An outdoor meter box needs a roof that sheds rain, seats a conduit hub and keeps the top of a loose cover from swinging out. Heights are down from the roof's outer face; depths are forward from the outside of the box's back.

The box is 330 mm wide and 127 deep. Its top tabs lie 1.5 down, and its back is flat for joining. The cover is 336 wide over its side skirts. Its top ends in an upturned edge, 330 wide, whose front face is at 141.5 and whose upper side is 7 down. It must be able to drop free when the cover is removed.

The hub is the ANSI C12.7 small size, centred 43.5 forward: a 73 mm opening and four 1/4-20 screws on a 63.5 mm square. Water running over the roof must not enter at the hub or the corners. We need 60,000 a year.

A pressed cap in 1.5 mm galvanised steel gives roof, hub seat and rain lip in one piece. It is spot welded to the box's top tabs and, by a 20 mm flange, to its back.

The front lip hangs 10 mm down, so it covers the cover's edge by 3 mm, with 0.75 between them. The cover holds there, yet needs only a short drop to come free. The cap is 340.5 wide, to reach round the cover, so its side flanges stand outside the box. Its corners are notched and folded, not drawn, and what seeps through them drains outside the walls.

The hub opening is turned up as a 3.5 mm curb, which keeps water on the roof out of the hole. The sheet alone holds barely one thread of the hub screws, so each hole is drawn down into a neck: 3.2 mm in all, or 2.5 threads.

CAD program (OpenSCAD, mm):

```openscad
// Top cap. Outer face on z = 0; +y points to the rain lip, y = 0 is the body's back. The folded corners drain outside the walls.

$fn = 192;
eps = 0.01;

T = 1.5;                              // sheet
R = 1.5;                              // inner bend radius
BEND = T + R;
WIDTH = 330;
DEPTH = 127;
PLAY = 0.75;
COVER_W = WIDTH + 2 * BEND;
UPSTAND = 14.5;
CAP_W = COVER_W + 2 * (PLAY + T);
CAP_H = DEPTH + UPSTAND + PLAY + T;
CAP_LAP = 20;
LIP = 10;
CAP_SLANT = 10;
CORNER_GAP = 0.25;
HUB_D = 73;
HUB_Z = 43.5;
HUB_SCREWS = 63.5;
HUB_CURB = 3.5;
HUB_THREAD = 6.35;
HUB_NECK = 1.7;

side = (CAP_W - T) / 2;

function arc(centre, r, from, to, n = $fn / 4) =
    [for (i = [0:n]) let (a = from + (to - from) * i / n) centre + r * [cos(a), sin(a)]];

// Section of a bent sheet: floor from x = a to x = b, with a flange up at each end.
module bent(a, b, height_a, height_b) {
    centre_a = [a + BEND, BEND];
    centre_b = [b - BEND, BEND];
    polygon(concat(
        [[a, height_a]],
        arc(centre_a, BEND, 180, 270),
        arc(centre_b, BEND, 270, 360),
        [[b, height_b], [b - T, height_b]],
        arc(centre_b, R, 360, 270),
        arc(centre_a, R, 270, 180),
        [[a + T, height_a]]
    ));
}

// Side flange from its bend on; it laps the ends of lip and back flange.
module cap_side() {
    polygon([
        [-T, BEND], [CAP_H, BEND], [CAP_H, LIP], [CAP_H - BEND, LIP],
        [CAP_H - BEND - CAP_SLANT, CAP_LAP], [-T, CAP_LAP]
    ]);
}

module sheet() {
    rotate([90, 0, 90])
        linear_extrude(CAP_W - 2 * BEND, center = true)
            bent(-T, CAP_H, CAP_LAP, LIP);

    for (flange = [[-T, CAP_LAP], [CAP_H - T, LIP]])
        translate([-CAP_W / 2 + T + CORNER_GAP, flange[0], BEND])
            cube([CAP_W - 2 * (T + CORNER_GAP), T, flange[1] - BEND]);

    translate([0, CAP_H - BEND, 0])
        rotate([90, 0, 0])
            linear_extrude(CAP_H - BEND - R)
                bent(-CAP_W / 2, CAP_W / 2, LIP, LIP);

    for (x = [-side, side])
        translate([x, 0, 0])
            rotate([90, 0, 90])
                linear_extrude(T, center = true)
                    cap_side();
}

module at_hub_screws() {
    for (x = [-1, 1], y = [-1, 1])
        translate([x * HUB_SCREWS / 2, y * HUB_SCREWS / 2, 0])
            children();
}

difference() {
    union() {
        sheet();
        translate([0, HUB_Z, 0]) {
            translate([0, 0, -HUB_CURB])
                cylinder(d = HUB_D + T, h = HUB_CURB + T / 2);
            at_hub_screws()
                cylinder(d = HUB_THREAD + T, h = T + HUB_NECK);
        }
    }
    translate([0, HUB_Z, 0]) {
        translate([0, 0, -HUB_CURB - eps])
            cylinder(d = HUB_D, h = HUB_CURB + T + 2 * eps);
        at_hub_screws()
            translate([0, 0, -eps])
                cylinder(d = HUB_THREAD, h = T + HUB_NECK + 2 * eps);
    }
}
```
